Owners of a robot vacuum must free its roller brush from hair by hand. This part closes the brush housing from below and comes off for that. x runs along the roller from its middle, y forward from its axis, z up from the floor (mm).

- Roller: radius 19, axis at z 19, 146 long with its end caps; it must reach the floor.
- Housing: lower edge at z 6, outer walls at y ±23 and x ±80, 2 thick.
- Four catches on its long walls, at x ±52: 10 wide, 1.3 proud, top at z 14.
- A block at x -73 on the rear wall, for a one-way fit.
- Roller's bearing: slides up into the right end wall through an open slot; keep it in.
- A rubber lip hangs through this part 18.3 behind the axis: 136 long, neck 1.5 wide and 2 high.
- Sills push on it with up to 15 N.
- On and off weekly, without tools.
- 100,000 a year.

I make a flat frame, 2 mm thick, so its underside is still 4 mm above the floor. ABS suits it: it springs well enough for snap hooks and moulds cheaply. The lower edges are chamfered to ride over sills.

The opening is 30 mm wide and 148 long. At the frame's upper face the roller is 27.7 mm across, so about 1 mm stays free on each side. At the right the frame runs 3 mm past the housing and shuts the slot under the bearing.

Four hooks grip the catches by 0.6 mm. Their barbs slope at 45°, so a firm pull releases them. With arms of about 1.2 mm, bent 0.6 over 8 mm, the strain is some 1.7 %. That is much for ABS that bends weekly, so it is to be tested. A window under each barb lets the mould reach it without a slide.

Lugs in the housing's corners take the push of a sill, so the hooks needn't. A small key at x 73, on the front edge, strikes the housing's block if the guard is turned round. The lip's slot is 1.4 wide and pinches its neck.

The model, in CadQuery:

```python
"""Brush guard. The roller's axis lies at y -16 here, not at y 0; x and z are as in the brief."""

import cadquery as cq

WALL = 2
DRAFT = 0.6
SIDES = (1, -1)  # right, left
ROLLER = (-16, 19)
CORE_HALF = 71
HOOD_R, HOOD_X, HOOD_LOW = 23, 80, 6
GUARD_HOOK_X = 52
GUARD_KEY_X = 73
GUARD_CATCH_Z = 14
LIP_Y = -34.3
LIP_HALF = 68


def across(x, s, *outline):
    """An outline of (distance out from the hood's radius, z) on side s, 6 wide about x."""
    points = [(ROLLER[0] + s * (HOOD_R + out), z) for out, z in outline]
    return cq.Workplane("YZ", origin=(x, 0, 0)).polyline(points).close().extrude(3, both=True)


def guard_hook_windows():
    """Under each barb of the guard, where the mould reaches up to it. The barbs slope, so that a pull takes the guard off."""
    windows = cq.Workplane("XY")
    for s in SIDES:
        for x in (GUARD_HOOK_X, -GUARD_HOOK_X):
            windows = windows.add(
                across(x, s, (-0.6, 0), (1.65, 0), (1.45, GUARD_CATCH_Z - 0.2), (0.45, GUARD_CATCH_Z + 0.8), (-0.4, GUARD_CATCH_Z + 0.8))
            )
    return windows.combine()


y0 = ROLLER[0]
guard = (
    cq.Workplane("XY", origin=(1.5, y0, HOOD_LOW - WALL))
    .box(2 * HOOD_X + 3, 2 * (HOOD_R + 4), WALL, centered=(True, True, False))
    .edges("|Z")
    .fillet(4)
    .faces("<Z")
    .edges()
    .chamfer(1.1)
)
opening = (
    cq.Workplane("XY", origin=(0, y0, HOOD_LOW))
    .placeSketch(cq.Sketch().rect(2 * (CORE_HALF + 3), 30).vertices().fillet(3))
    .extrude(-WALL, taper=-2)
)
lip_slot = cq.Workplane("XY", origin=(0, LIP_Y, HOOD_LOW)).rect(2 * (LIP_HALF + 0.2), 1.4).extrude(-WALL)
guard = guard.cut(opening).cut(lip_slot)

# lugs in the hood's corners locate it and take the knocks
lugs = (
    cq.Workplane("XY", origin=(0, y0, HOOD_LOW))
    .rarray(2 * HOOD_X - 3 * WALL - 0.2, 2 * (HOOD_R - WALL) - 4.5, 2, 2)
    .rect(WALL - 0.2, 4.5)
    .extrude(3, taper=3)
)
guard = guard.union(lugs)

for s in SIDES:
    for x in (GUARD_HOOK_X, -GUARD_HOOK_X):
        hook = across(x, s, (0.6, HOOD_LOW), (2.9, HOOD_LOW), (2.5, GUARD_CATCH_Z + 3.1), (1.7, GUARD_CATCH_Z + 3.1), (0.6, GUARD_CATCH_Z + 1))
        sides = cq.Workplane("XY", origin=(x, -15, HOOD_LOW)).rect(6, 90).extrude(20 - HOOD_LOW, taper=DRAFT)
        guard = guard.union(hook.intersect(sides))
guard = guard.cut(guard_hook_windows())

# key: it goes on one way only
key = cq.Workplane("XY", origin=(GUARD_KEY_X, y0 + HOOD_R + 1.6, HOOD_LOW)).rect(5, 1.8).extrude(6, taper=1)
guard = guard.union(key)

result = guard
```
